Where the lead of a hobby servo leaves the case, it needs a sleeve that takes pulls and bends and keeps dust out. Datum: the lead's middle line, at the outer face of the wall.

- Lead: three wires side by side, each Ø1.3 mm.
- Wall: 1.05 mm thick, with a notch 3 mm high centred on the lead. Two case halves form it and close on the sleeve. The notch is 6 mm wide at their seam, 0.7 mm above the datum, and narrows by 3° per side away from it.
- Room inside: 8.5 mm wide, floor 2.0 mm below the datum, 1.9 mm from the wall to a circuit board.
- A tug on the lead must not reach the solder joints.
- Oil and grease may touch it.
- Yearly quantity: 200,000.

Grip, sealing and bending relief together call for rubber, and NBR stands oil and grease. It is moulded in one piece round a blade that leaves the slot for the wires.

The neck is 3.4 mm high when free, against 3 mm in the notch, so closing the case squeezes it onto the lead. The slot, 3.6 × 1.0 mm, is 0.3 mm smaller than the ribbon each way and adds to the grip. The neck's sides follow the notch and are widest at the seam, so each case half slides on without pinching.

Inside, a flange 8.2 × 4.85 mm and 1.5 mm thick stands behind the wall on all four sides of the notch and takes the pull. It keeps 0.05 mm off the floor. Outside there is a 1 mm collar, then a 4 mm tail that tapers from 6.4 × 3.2 to 5.6 × 2.8 mm, so the lead bends gradually and not at the wall's edge.

The part in CadQuery (millimetres):

```python
"""Grommet. Drawn free: the cover clamps its neck onto the lead. Origin on the lead's middle line, in the outer face of the case"""

import math
import cadquery as cq

SEAM_LOW = 4
WALL = 1.05
FLOOR = 1.3
EDGE_R = 0.5
PAD_R = 0.9
WIRE_D = 1.3
LEAD_Z = 3.3  # under the board, and so low that the servo tilts into the standard 41.5 x 20.5 opening
LEAD_SQUEEZE, NECK_SQUEEZE = 0.3, 0.4  # the grommet's slot is smaller than the lead, its neck higher than the notch
NECK_W, NECK_H, NECK_L, NECK_DRAFT = 6, 3, WALL + 0.05, 3
ANCHOR_W, ANCHOR_T, ANCHOR_LOW, ANCHOR_HIGH = 8.2, 1.5, FLOOR + 0.05, 6.2  # the grommet's flange inside the case
COLLAR_W, COLLAR_T, TAIL_L, TAIL_ROOT, TAIL_TIP = 7.6, 1, 4, (6.4, 3.2), (5.6, 2.8)  # outside it


def neck_outline(height):
    """The grommet's neck and its notch, about the lead: widest at the seam."""
    seam, lean = SEAM_LOW - LEAD_Z, math.tan(math.radians(NECK_DRAFT))
    side = [(NECK_W / 2 - abs(z - seam) * lean, z) for z in (-height / 2, seam, height / 2)]
    return cq.Workplane("XZ").polyline(side + [(-x, z) for x, z in reversed(side)]).close()


def rounded_rect(width, height, radius):
    return cq.Sketch().rect(width, height).vertices().fillet(radius)


neck = neck_outline(NECK_H + NECK_SQUEEZE).extrude(NECK_L)
anchor = (
    cq.Workplane("XZ")
    .workplane(offset=NECK_L)
    .center(0, (ANCHOR_LOW + ANCHOR_HIGH) / 2 - LEAD_Z)
    .placeSketch(rounded_rect(ANCHOR_W, ANCHOR_HIGH - ANCHOR_LOW, EDGE_R))
    .extrude(ANCHOR_T)
)
collar = (
    cq.Workplane("XZ")
    .placeSketch(rounded_rect(COLLAR_W, NECK_H + NECK_SQUEEZE, EDGE_R))
    .extrude(-COLLAR_T)
)
tail = (
    cq.Workplane("XZ")
    .workplane(offset=-COLLAR_T)
    .placeSketch(
        rounded_rect(*TAIL_ROOT, PAD_R),
        rounded_rect(*TAIL_TIP, PAD_R).moved(cq.Location((0, 0, -TAIL_L))),
    )
    .loft(ruled=True)
)
slot = (
    cq.Workplane("XZ")
    .slot2D(3 * WIRE_D - LEAD_SQUEEZE, WIRE_D - LEAD_SQUEEZE)
    .extrude(2 * TAIL_L, both=True)
)

result = neck.union(anchor).union(collar).union(tail).cut(slot)
```
